The domed lid of a steam steriliser has a 150 mm opening at its top, with a flat rim round it out to 90 mm in radius. This part closes the opening from above, for good, and carries two things.

On the axis is a fan drive. Its flange, 70 mm across, seals on the upper face with an O-ring. Its M20 × 1.5 stem reaches 20 mm down and takes a nut 10 mm high inside the chamber. The second is the housing of a safety pin, which hangs below by a 16 mm spigot welded from above. It stands 46 mm from the axis, 112° anticlockwise from the lid's right, seen from the top.

A lever swings 17.8 mm above the dome's flat rim. The chamber holds steam at up to 2.9 bar and 140 °C, which pushes on the opening with 0.29 × π × 75² = 5.1 kN. Quantity: 300 a year.

The fan drive's O-ring needs a flat face that stays flat under pressure, so the opening gets a plain disc of 8 mm plate. It is laser-cut from 316, which stands the steam and welds to the dome and to the pin's housing.

At 176 mm across it lies 13 mm onto the dome's flat rim all round, and its edge ends 2 mm before the rim begins to curve, so it sits without a gap.

A plain disc over the 150 mm opening would see 1.24 × 0.29 × (75 / 8)² = 32 MPa, and the edge of the centre hole about twice that. At 5 mm the same sum gives about 160 MPa there, too near the yield strength. With 8 mm, the drive's 20 mm stem still passes through the whole nut.

The centre hole is tapped M20 × 1.5. The second hole is 16.2 mm, an easy fit for the spigot, and its edge stays about 3 mm clear of the drive's flange.

The model, in FreeCAD:

```python
"""Lid boss."""

from math import cos, radians, sin

import FreeCAD as App
import Part
from FreeCAD import Vector

PORT_D = 16.2
BOSS_R = 88
BOSS_T = 8
CAM_TURN = 12
LEVER_AT = 100
BLOCK_PIN_R = 46


def polar(r, angle, z=0):
    return Vector(r * cos(radians(angle)), r * sin(radians(angle)), z)


def bore(d, place, length=30):
    """A cutter for a hole that is centred on the place."""
    return Part.makeCylinder(d / 2, length, place - Vector(0, 0, length / 2))


BLOCK_PIN = polar(BLOCK_PIN_R, LEVER_AT + CAM_TURN)

boss = Part.makeCylinder(BOSS_R, BOSS_T)
boss = boss.cut(bore(20, Vector(0, 0, 0)))
boss = boss.cut(bore(PORT_D, BLOCK_PIN))

result = boss
Part.show(result)
```
